- Houses a current sensor round a breaker's live copper strap, and serves as the mould for its potting resin, poured with the open side up.
- Datum: the strap's axis. The strap is 88.9 x 12.7 mm, runs up to 65 K above the room, and must slide through.
- The sensor's iron is a rectangular ring, 121 x 51 mm outside and 35 mm long along the strap. Its two ends are 13 mm wide and 95 mm apart.
- Its long legs are 9 mm wide, centred 21 mm either side of the axis. Coils stand 7 mm proud of them all round.
- The case rests on the breaker's floor, 35.05 mm from the axis. The chamber is 128 mm wide there, and a rib and two screw posts leave 53.2 mm along the strap.
- Three per breaker, so 3000 a year.

The case is a tub with a tunnel through it: the strap passes through the tunnel, and iron and coils are potted round it. I injection mould it in flame-retardant PBT with 30% glass, which stands the strap's heat. The gate is on the floor.

Room is tight, so the walls are 1.5 mm. The tunnel clears the strap by 0.8 mm at its narrow end, and its outside, 94.4 mm at most, fits between the ring's ends, 95 mm apart. Both faces of the tunnel taper alike, which keeps the wall even.

Four posts, 7.5 mm high, stand under the ends of the iron. They lift it so that the coils, 7 mm proud, stay 0.5 mm off the floor.

The tub is 53 mm deep, which leaves 2 mm over the coils for resin, and fits between rib and posts. Its outside widens by 0.5° toward the open end and reaches 126 mm there, 1 mm a side less than the chamber.

CAD program (FreeCAD, mm):

```python
"""Sensor case."""

import math
import FreeCAD as App
import Part
from FreeCAD import Vector

BAR_T = 6.35
FLOOR_Z = -28.7
STRAP_T = 2 * BAR_T
LOAD_STRAP_W = 88.9
SENSOR_W = 126
SENSOR_L = 53
SENSOR_WALL = 1.5
SENSOR_H = STRAP_T - 2 * FLOOR_Z
CORE_W = 121
CORE_END = 13
CORE_T = 35
CORE_Z = 26.5
COIL_Y = 21
CORE_LEDGES = [(side * (CORE_W - CORE_END) / 2, y) for side in (-1, 1) for y in (-COIL_Y, COIL_Y)]
TUNNEL_PLAY = 0.8
UP = Vector(0, 0, 1)


def rounded(width, length, radius, z):
    """A rectangle with round corners, centred on the Z axis."""
    x, y = width / 2 - radius, length / 2 - radius
    centres = [(x, y), (-x, y), (-x, -y), (x, -y)]
    arcs = [Part.makeCircle(radius, Vector(cx, cy, z), UP, 90 * i, 90 * i + 90) for i, (cx, cy) in enumerate(centres)]
    edges = []
    for arc, following in zip(arcs, arcs[1:] + arcs[:1]):
        edges += [arc, Part.makeLine(arc.Vertexes[-1].Point, following.Vertexes[0].Point)]
    return Part.Wire(edges)


def drafted(width, length, radius, z0, z1, blend=0):
    """A moulded block or pocket that has its size at z0 and narrows toward z1, where its edges may be blended."""
    loss = slant(abs(z1 - z0))
    block = Part.makeLoft([
        rounded(width, length, radius, z0),
        rounded(width - loss, length - loss, radius - loss / 2, z1),
    ], True, True)
    if blend:
        block = block.makeFillet(blend, [e for e in block.Edges if all(abs(v.Z - z1) < 0.01 for v in e.Vertexes)])
    return block


def bosses(points, d, z0, z1, draft=1):
    """Moulded posts that rise from z0 and are d across at their tip, z1."""
    root = d / 2 + (z1 - z0) * math.tan(math.radians(draft))
    return [Part.makeCone(root, d / 2, z1 - z0, Vector(x, y, z0)) for x, y in points]


def blend_corners(body, z, radius):
    """Rounds the inside corners at this level, round the tunnel and the posts."""
    corners = []
    for edge in body.Edges:
        centre = edge.CenterOfMass
        level = all(abs(v.Z - z) < 0.01 for v in edge.Vertexes) and abs(centre.z - z) < 0.01
        # The floor's outer edges are already blended into the walls
        if level and abs(centre.x) < SENSOR_W / 2 - 5 and abs(centre.y) < SENSOR_H / 2 - 5:
            corners.append(edge)
    return body.makeFillet(radius, corners)


def slant(height, draft=0.5):
    """What a moulding's width loses over that height."""
    return 2 * height * math.tan(math.radians(draft))


def sensor_room(inset, floor):
    """The sensor case's outside, or so much less."""
    return drafted(SENSOR_W - 2 * inset, SENSOR_H - 2 * inset, 3 - inset, SENSOR_L, floor, 2.2 - inset)


def sensor_tunnel(wall):
    """It clears the strap at its narrow end."""
    grow = 2 * (TUNNEL_PLAY + wall) + slant(SENSOR_L)
    return drafted(LOAD_STRAP_W + grow, STRAP_T + grow, wall + 1, 0, SENSOR_L)


part = sensor_room(0, 0).cut(sensor_room(SENSOR_WALL, SENSOR_WALL))
part = part.fuse(sensor_tunnel(SENSOR_WALL)).removeSplitter()
part = part.multiFuse(bosses(CORE_LEDGES, 2.5, SENSOR_WALL, CORE_Z - CORE_T / 2)).removeSplitter()
part = blend_corners(part, SENSOR_WALL, 0.7)
part = part.cut(sensor_tunnel(0))

result = part
Part.show(result)
```
